Inside a grinder's column, this part backs one of the two upright ways on which the upper grinding head slides. The way is 800 x 70 x 40 mm; its seat lies 170 mm behind the front wall's inner face, and it starts 5 mm above the chamber roof, while the column's top plate is 1025 mm above that roof. From 566 to 872 mm above the roof the front wall has an opening 606 mm wide under a bolted cover, right in front of this part. Six M12 screws, 20 mm from the way's inner edge, start 42.5 mm above the roof at 145 mm pitch, with 10 mm dowels at 21 and 789 mm. Room runs from 25 mm inside the way's inner edge to 43 mm outside it, where a keep plate grips behind the way. The head's screw, 318 mm to the side, can push with 11.3 kN and so press the way sideways with 12.9 kN over 209 mm of its length, 190 mm from the front wall. We build 40 machines a year with two each.

Sideways bending is the load that matters, because the rib stands out from the front wall like a fin. At 40 mm thickness, and with only the pressed 209 mm of length resisting, it sees 12 900 x 190 / (209 x 40² / 6) = 44 N/mm². The welds to roof and top plate help further. With the head raised, the pressed length lies across the front wall's opening. The rib then bridges 306 mm, at 12 900 x 306 / 4 / (170 x 40² / 6) = 22 N/mm², and hands the load to the wall above and below. Were the 153 mm of wall above the opening to take it all, the rib would see 12 900 x 190 / (153 x 40² / 6) = 60 N/mm² there, still far below the 235 N/mm² at which S235 yields.

The 40 mm rib backs the inner part of the 70 mm way and leaves 30 mm overhanging. The keep plate grips there, 3 mm clear of the rib. The screws fall on the rib's middle, so one part serves left and right. Their threads are about 24 mm deep and leave 14 mm of steel on each side.

I have it flame-cut from S235 and squared to 1025 x 173 mm, with 3 mm of stock on the seat. Welding pulls it out of line, so the seats of all the ways are milled, here to 170 mm, and drilled in one set-up of the finished column.

The part in build123d (millimetres):

```python
"""Upper way rib, as it stands in the column.

z is measured from the floor, with the chamber roof's top at 1550; y from the column's front edge, with the front wall's inner face at 50; x from the rib's middle.
"""

from typing import NamedTuple
from build123d import *

X = Vector(1, 0, 0)
Y = Vector(0, 1, 0)
Z = Vector(0, 0, 1)
HERE = Location()
FLIP = Rot(0, 180, 0)
CUT = Mode.SUBTRACT
N7 = 0.02
BASE_Z = 35
COL_Z = 2600
WALL = 20
TOP_T = 25
TOP_Z = COL_Z - TOP_T
FRONT_Y = 30
FRONT_IN = FRONT_Y + WALL
FLOOR_Z = 830
ROOF_Z = 1538
DECK_T = 12
WHEEL_T = 90
WHEEL_Y = 175
WEAR = 60
BACKING_T = 30
NOSE_T = 25
WORK_Z = 990
SPRING_L = 80
RIB_X = (150, 190)
WAY_Y = (45, 85)
SLIDE_L = 420
CAP_T = 16
SPIGOT = 8
FEED_X = 318
FEED_Y = 200
SHELF_T = 25
NOSE_BEARING = (80, 140, 26)


class Thread(NamedTuple):
    d: float
    span: tuple
    pitch: float


class Head(NamedTuple):
    name: str
    frame: Location
    reach: float  # from the wheel's face to the slide
    advance: float
    retreat: float
    shelf: float

    @property
    def nose(self):
        return WHEEL_T + BACKING_T - self.reach

    @property
    def quill(self):
        return self.nose + NOSE_T + 2 + CAP_T

    @property
    def seat(self):
        return self.quill + SPIGOT

    @property
    def shoulder(self):
        return self.seat + 2 * NOSE_BEARING[2]

    @property
    def thread(self):
        return Thread(NOSE_BEARING[0], (self.shoulder + 3, self.shoulder + 21), 2)

    @property
    def way(self):
        return -self.advance - 5, SLIDE_L + self.retreat + 25

    @property
    def feed(self):
        return self.frame * Pos(FEED_X, FEED_Y, self.shelf + SHELF_T)


UPPER_REACH, LOWER_REACH = 610, 242
UPPER = Head("upper", Pos(0, WHEEL_Y, WORK_Z + SPRING_L + UPPER_REACH), UPPER_REACH, 120, 230, 400)
LOWER = Head("lower", Pos(0, WHEEL_Y, WORK_Z - LOWER_REACH) * FLIP, LOWER_REACH, WEAR, 10, 200)
PITCH = {3: 0.5, 4: 0.7, 5: 0.8, 6: 1, 8: 1.25, 10: 1.5, 12: 1.75, 16: 2}
CAP = {3: (5.5, 2.5), 4: (7, 3), 5: (8.5, 4), 6: (10, 5), 8: (13, 6), 10: (16, 8), 12: (18, 10), 16: (24, 14)}


def both(half, middle=0):
    return middle - half, middle + half


def middle(span):
    return (span[0] + span[1]) / 2


def along(at, way):
    return Plane(origin=at, z_dir=way).location


def grid(xs, ys, zs):
    return [(x, y, z) for x in xs for y in ys for z in zs]


def oblong(u, v, r=0):
    with BuildSketch() as sketch:
        with Locations((middle(u), middle(v))):
            Rectangle(abs(u[1] - u[0]), abs(v[1] - v[0]))
        if r:
            fillet(sketch.vertices(), r)
    return sketch.sketch


def prism(sketch, axis, span, mode=Mode.ADD, frame=HERE):
    """Extrudes a sketch in (y, z), (x, z) or (x, y) along the third axis, over the span."""
    plane, way = {"x": (Plane.YZ, X), "y": (Plane.XZ, Y), "z": (Plane.XY, Z)}[axis]
    start = frame * Pos(way * min(span)) * plane.location
    extrude(sketch.moved(start), amount=max(span) - min(span), dir=(frame * Pos(way)).position - frame.position, mode=mode)


def rounds(d, points, way, length, mode=Mode.ADD, frame=HERE):
    with Locations(*[frame * along(p, way) * Pos(0, 0, length / 2) for p in points]):
        Cylinder(d / 2, length, mode=mode)


def drill(d, points, way, depth, frame=HERE):
    rounds(d, points, way, depth, CUT, frame)


class Screws(NamedTuple):
    """A pattern of screws: where their heads bear, the way they point, and the thickness that they clamp."""
    standard: str
    d: int
    length: float
    grip: float
    way: Vector
    at: list

    def places(self, *frames):
        return [frame * along(p, -self.way) for frame in frames or [HERE] for p in self.at]

    def nuts(self, *frames):
        return [p * Pos(0, 0, -self.grip) * FLIP for p in self.places(*frames)]

    def threads(self, *frames):
        ends = [[tuple((p * Pos(0, 0, -z)).position) for z in (self.grip, self.length + 2)] for p in self.places(*frames)]
        return [{"male": False, "d": self.d, "pitch": PITCH[self.d], "from": a, "to": b} for a, b in ends]


def tapped(screws, *frames, depth=None):
    depth = depth or screws.length - screws.grip + 3 * PITCH[screws.d]
    with Locations(*[p * Pos(0, 0, -screws.grip - depth / 2) for p in screws.places(*frames)]):
        Cylinder(screws.d / 2, depth, mode=CUT)


WAY_SCREWS = {h.name: Screws("ISO4762", 12, 45, 26, -Y, grid([0], [WAY_Y[0] + 26], [(k - (n - 1) / 2) * 145 for k in range(n)])) for h, n in ((UPPER, 6), (LOWER, 4))}
WAY_DOWEL = (10, 40)


def way_stop(head):
    """A screw head on each way stops the slide; the way is tapped at both ends so that it serves either side."""
    return Screws("ISO4762", 12, 20, 0, -Y, grid(both(middle(RIB_X) + 32), [WAY_Y[1]], [SLIDE_L + head.retreat + CAP[12][0] / 2]))


def way_ends(head, x, y):
    return grid([x], [y], both(way_stop(head).at[1][2] - middle(head.way)))


head = UPPER

span = (ROOF_Z + DECK_T, TOP_Z) if head is UPPER else (BASE_Z, FLOOR_Z - DECK_T)
with BuildPart() as part:
    prism(oblong((FRONT_IN, WHEEL_Y + WAY_Y[0]), span), "x", both((RIB_X[1] - RIB_X[0]) / 2))
    tapped(WAY_SCREWS[head.name], head.frame * Pos(0, 0, middle(head.way)))
    drill(WAY_DOWEL[0] - N7, way_ends(head, 0, WAY_Y[0]), -Y, WAY_DOWEL[1] / 2 + 2, head.frame * Pos(0, 0, middle(head.way)))

result = part.part
```
